- Sits between a turning M5 screw tip and a copper contact tail, so that the screw neither digs in nor drags the copper.
- Datum: the screw axis; "inward" is toward the holder's middle.
- Screw tip: flat, 3.8 mm diameter, pressing with 2,500 N.
- Tail: 8 mm wide and 0.8 mm thick.
- A wire clamp surrounds both: 9 mm clear inside, side legs 2 mm thick, from 4 mm inward to 4 mm outward. It slides up and down and must stay free.
- The tail bends upward 6 mm inward of the axis, with an inside radius of 1 mm, so its flat ends 5 mm inward.
- Room above the tail: 1.2 mm with the clamp fully open. Inward of the clamp the case leaves a slot 11.2 mm wide.
- The part must not creep out lengthwise or turn with the screw. 600,000 a year.

The tip alone would press on the copper with 2,500/11.3 = 220 MPa while turning, enough to mark it. A 1 mm plate spreads that at about 45° over a 5.8 mm circle, or 95 MPa. It must be harder than the copper and resist the tip, so it is C45, hardened and tempered, then zinc plated and baked.

The outline is a flat blank, with no bends. The main part is 8 mm wide, as wide as the tail, and passes through the clamp with 0.5 mm each side. At its inward end two ears widen it to 11 mm over a length of 0.8 mm.

The ears stand 0.1 mm inward of the clamp's legs. They stop the pad sliding out toward the wire, and the slot in the case stops it turning. At 1 mm thick it leaves 0.2 mm under the open clamp's roof.

The tail's bend limits the ears' length. At 0.8 mm the pad ends 4.9 mm inward, on the flat. With ears of 1.2 mm it would end 5.3 mm inward, 0.3 mm onto the bend, where the copper already stands 0.05 mm high, and it wouldn't lie flat.

CAD program (build123d, mm):

```python
"""Pressure pad. Keeps the screw's tip off the copper; its ears lie between the clamp (cage) and the tail's upward bend."""

from build123d import *

tail_width = 8
pad_t, pad_ears, ear_length = 1, 11, 0.8  # longer ears would ride up the tail's bend
cage_length = 8


def outline(corners):
    """A face through corners (x, y) or (x, y, radius)."""
    face = Face(Wire.make_polygon([tuple(c)[:2] for c in corners]))
    for x, y, r in (tuple(c) for c in corners if len(tuple(c)) == 3 and tuple(c)[2]):
        face = face.fillet_2d(r, [face.vertices().sort_by_distance((x, y, 0))[0]])
    return face if face.normal_at().Z > 0 else -face


def both_sides(half):
    return [(-p[0], p[1]) for p in map(tuple, reversed(half))] + [tuple(p)[:2] for p in half]


ear_x = -cage_length / 2 - 0.1
pad_outline = [(x, y) for y, x in both_sides([(tail_width / 2, cage_length / 2), (tail_width / 2, ear_x), (pad_ears / 2, ear_x), (pad_ears / 2, ear_x - ear_length)])]

with BuildPart() as pad:
    with BuildSketch():
        add(outline(pad_outline))
    extrude(amount=pad_t)

result = pad.part
```
